This is the first gear on a small toy motor. The motor's shaft is 2 mm thick, knurled, and stands 9.5 mm out of the front face, where a 6 mm boss takes up the first 1.6 mm.

It drives a PA6 wheel with 24 straight teeth of module 0.5, 2.4 mm wide and 0.74 mm thick at the pitch line. The wheel's axis crosses the shaft at right angles, 8.5 mm to the side and 7 mm in front of the motor's face. One turn of the motor must move the wheel by one tooth, and the wheel must not drive the motor back.

Speed is 3,600 rpm. Torque is 0.6 mN·m in use and 1.4 stalled, so the thrust stays below 1.4 × 24/6 = 5.6 N. It runs dry and indoors. Yearly need: 50,000.

One tooth per turn means a single-start thread with a lead of π × 0.5 = 1.57 mm. The wheel's pitch radius is 6 mm, which leaves a pitch diameter of 5 mm. The lead angle is then 5.7°, and the wheel can't drive back while friction stays above tan 5.7° = 0.10.

The wheel's teeth are straight but the thread leans, so I cut the groove 0.93 mm wide at the pitch line. That leaves 0.19 mm in all beside a tooth at the middle of its width. Toward the ends the lean takes up 0.07 mm, so the free play is 0.12 mm.

The worm is 8.2 mm long and starts 2.5 mm from the motor, clear of the boss. It covers the whole stretch where the wheel's tips can reach it, from 3.5 to 10.5 mm.

I mould it in acetal, which runs dry against PA6. The mould parts through the axis, and a pin forms the 1.94 mm press bore. The bore is blind and 7 mm deep, so the shaft's end sets the position.

CAD program (build123d, mm):

```python
"""Worm. z = 0 is its open end, 2.5 mm in front of the motor's face; z runs away from the motor."""

from math import pi, radians, tan
from build123d import *

PRESS = 0.06  # on the diameter of a press fit
LEAD_IN = 0.3
MODULE = 0.5
PRESSURE_ANGLE = 20
BACKLASH = 0.1
WORM_D, WORM_L, WORM_START, WORM_LEAD = 5, 8.2, 2.5, pi * MODULE
MOTOR_SHAFT_D = 2
MOTOR_SHAFT_L = 9.5


def flat(points, plane=Plane.XY, inset=0, r=0):
    """A polygon on a plane, set in and rounded if asked."""
    points = [tuple(p)[:2] for p in points]
    clockwise = sum(a[0] * b[1] - a[1] * b[0] for a, b in zip(points, points[1:] + points[:1])) < 0
    with BuildSketch(plane) as outline:
        Polygon(*(points[::-1] if clockwise else points), align=None)
        if inset:
            offset(amount=-inset, kind=Kind.INTERSECTION)
        if r:
            fillet(outline.vertices(), r)
    return outline.sketch


def turned(profile, plane=Plane.XY, mode=Mode.ADD):
    """A profile of (radius, height) revolved about the plane's normal."""
    section = Plane(plane.origin, x_dir=plane.x_dir, z_dir=-plane.y_dir)
    return revolve(flat(profile, section), Axis(plane.origin, plane.z_dir), mode=mode)


def post(x, y, d, z0, z1, draft=0, lead=0, on=Plane.XY, mode=Mode.ADD):
    """A round post from z0 to z1, narrowing by the draft, with a lead-in at its tip."""
    tip, way = d / 2 - abs(z1 - z0) * tan(radians(draft)), 1 if z1 > z0 else -1
    end = [(tip, z1 - way * lead), (tip - lead, z1)] if lead else [(tip, z1)]
    return turned([(0, z0), (d / 2, z0), *end, (0, z1)], on.shift_origin(on.from_local_coords((x, y))), mode)


def bore(x, y, d, z0, z1, draft=0, lead=0, on=Plane.XY):
    """A hole from its mouth at z0 to z1, with a lead-in at the mouth."""
    tip, way = d / 2 - abs(z1 - z0) * tan(radians(draft)), 1 if z1 > z0 else -1
    mouth = [(d / 2 + lead, z0), (d / 2, z0 + way * lead)] if lead else [(d / 2, z0)]
    return turned([(0, z0), *mouth, (tip, z1), (0, z1)], on.shift_origin(on.from_local_coords((x, y))), Mode.SUBTRACT)


FRONT = Plane.XZ  # x to the right, y up, its normal toward the viewer

tip, root, slope = WORM_D / 2 + MODULE, WORM_D / 2 - 1.25 * MODULE, tan(radians(PRESSURE_ANGLE))
width = lambda r: WORM_LEAD / 4 + BACKLASH * 0.7 + (r - WORM_D / 2) * slope
with BuildPart() as groove:
    with BuildLine() as path:
        Helix(WORM_LEAD, WORM_LEAD, WORM_D / 2)
    sweep(flat([(root, -width(root)), (tip + 0.1, -width(tip + 0.1)), (tip + 0.1, width(tip + 0.1)), (root, width(root))], FRONT), path.line, is_frenet=True)
with BuildPart() as worm:
    post(0, 0, 2 * tip, 0, WORM_L)
    for k in range(-1, int(WORM_L / WORM_LEAD) + 2):
        with Locations((0, 0, k * WORM_LEAD)):
            add(groove.part, mode=Mode.SUBTRACT)
    bore(0, 0, MOTOR_SHAFT_D - PRESS, 0, MOTOR_SHAFT_L - WORM_START, lead=LEAD_IN)  # the shaft stops on its floor

result = worm.part
```
